The user lifts and presses a bottle-top pump by this part, with gloved fingers under it or a palm on top, and with up to 50 N either way. Heights start at the top face of a dial, 63 mm across, which it must clear by about 1.5 mm at rest: it screws down hard on a sleeve's neck (M34 x 2, 27 mm bore, top at 12.5 mm), and it carries the piston by an M10 x 1 stud on the axis that ends at 16.5 mm, is adjusted 2.5 mm up or down, and is locked by a nut 16 mm across flats and 5 mm thick. A snap-in disc covers the stud: 56.4 mm across and 2 mm thick, with a 57.3 mm bead just under it, a 3 mm skirt, and an inner ring of 14.5 mm radius that stands 4.5 mm below its underside; 10,000 pushers a year, used at 15 to 40 °C.

Lifting sets the outer shape. The wall flares from 61 mm to a rounded 70 mm rim, which gives fingers about 4.5 mm to pull on.

In the middle, an 11 mm deep M34 x 2 thread ends on a face that bears on the neck's top. A cup hangs inside the neck's bore. Its floor carries 8 mm of M10 x 1 thread, and its 22.6 mm well takes the lock nut.

The floor between hub and rim is 2.5 mm thick. A 50 N pull spread round the rim, 13 mm out from the hub, bends it with about 5 N/mm² at the hub's foot, which PP carries easily.

The whole part is 20 mm high, so the stud at its highest stays 0.5 mm under the disc. The disc's inner ring rests on the hub, so a palm's push goes straight to the threads. Six ribs stand 0.2 mm below its skirt.

The part is moulded and parted at the rim's widest line. Two unscrewing cores form the threads, and the ramped lip for the disc strips off.

CAD program (OpenSCAD, mm):

```openscad
// Pusher. Screws down hard on the sleeve's neck; the well in its hub holds the piston's stud and lock nut.
// Origin on its underside, 1.5 mm above the dial's top face

$fn = 180;

DRAFT = 0.5;
PUSHER_R = 30.5;
PUSHER_RIM_R = 35;
PUSHER_H = 20;
DISC_R = 28.2;
DISC_T = 2;
NECK_D = 34;
NECK_H = 11;
NECK_BORE_R = 13.5;
STUD_D = 10;
HUB_TOP = 13.5;
WELL_R = 11.3;
WELL_Z = 8;
DISC_BEAD = 0.4;

seat = PUSHER_H - DISC_T;
stud_r = STUD_D / 2;

function unit(v) = v / norm(v);
function angle(v) = atan2(v[1], v[0]);

// points of the shorter arc about c, from p to q
function arc(c, p, q) =
    let (r = norm(p - c),
         a = angle(p - c),
         turn = (angle(q - c) - a + 540) % 360 - 180,
         n = ceil($fn * abs(turn) / 360))
    [for (i = [0:n]) c + r * [cos(a + turn * i / n), sin(a + turn * i / n)]];

// arc from p to q that leaves p along t
function tangent_arc(p, q, t) =
    let (d = q - p, n = [t[1], -t[0]])
    arc(p + n * (d * d) / (2 * (d * n)), p, q);

// corner p, between neighbours a and b, rounded to radius r
function fillet(a, p, b, r) =
    let (u = unit(a - p), v = unit(b - p), half = acos(u * v) / 2)
    arc(p + unit(u + v) * r / sin(half), p + u * r / tan(half), p + v * r / tan(half));

module section() {
    skirt = [DISC_R - 0.3, 8];
    skirt_foot = [DISC_R - 0.5, 2.5];
    hub_foot = [NECK_D / 2 + 3, 2.5];
    hub_edge = [NECK_D / 2 + 2.7, HUB_TOP];
    well_edge = [WELL_R + 0.1, HUB_TOP];
    wall_foot = [PUSHER_R - 0.2, 1.2];
    wall_top = [PUSHER_R, 8];
    rim_c = [PUSHER_RIM_R - 3, PUSHER_H - 3];

    polygon(concat(
        [[DISC_R + 0.1, PUSHER_H], [DISC_R + 0.05, seat], [DISC_R + DISC_BEAD + 0.1, seat - 0.6],
         [DISC_R + DISC_BEAD + 0.05, seat - 6], skirt],
        fillet(skirt, skirt_foot, hub_foot, 1),
        fillet(skirt_foot, hub_foot, hub_edge, 1),
        fillet(hub_foot, hub_edge, well_edge, 1),
        [well_edge, [WELL_R, WELL_Z], [stud_r, WELL_Z], [stud_r, 0], [stud_r + 2.7, 0], [stud_r + 2.8, WELL_Z - 2.5],
         [NECK_BORE_R - 0.3, WELL_Z - 2.5], [NECK_BORE_R - 0.2, NECK_H], [NECK_D / 2, NECK_H],
         [NECK_D / 2, 0.8], [NECK_D / 2 + 0.8, 0]],
        arc([PUSHER_R - 1.4, 1.2], [PUSHER_R - 1.4, 0], wall_foot),
        tangent_arc(wall_top, [PUSHER_R + 1.6, 11.8], wall_top - wall_foot),
        arc(rim_c, rim_c + 3 * [cos(45), -sin(45)], rim_c + [0, 3])
    ));
}

module rib(size, h) {
    inset = 2 * h * tan(DRAFT);
    linear_extrude(height = h, scale = [1 - inset / size[0], 1 - inset / size[1]])
        square(size, center = true);
}

union() {
    rotate_extrude() section();

    // ribs under the disc's skirt
    for (a = [0:60:300])
        rotate([0, 0, a]) translate([DISC_R, 0, 2]) rib([3.4, 1.6], seat - 5.2);
}
```
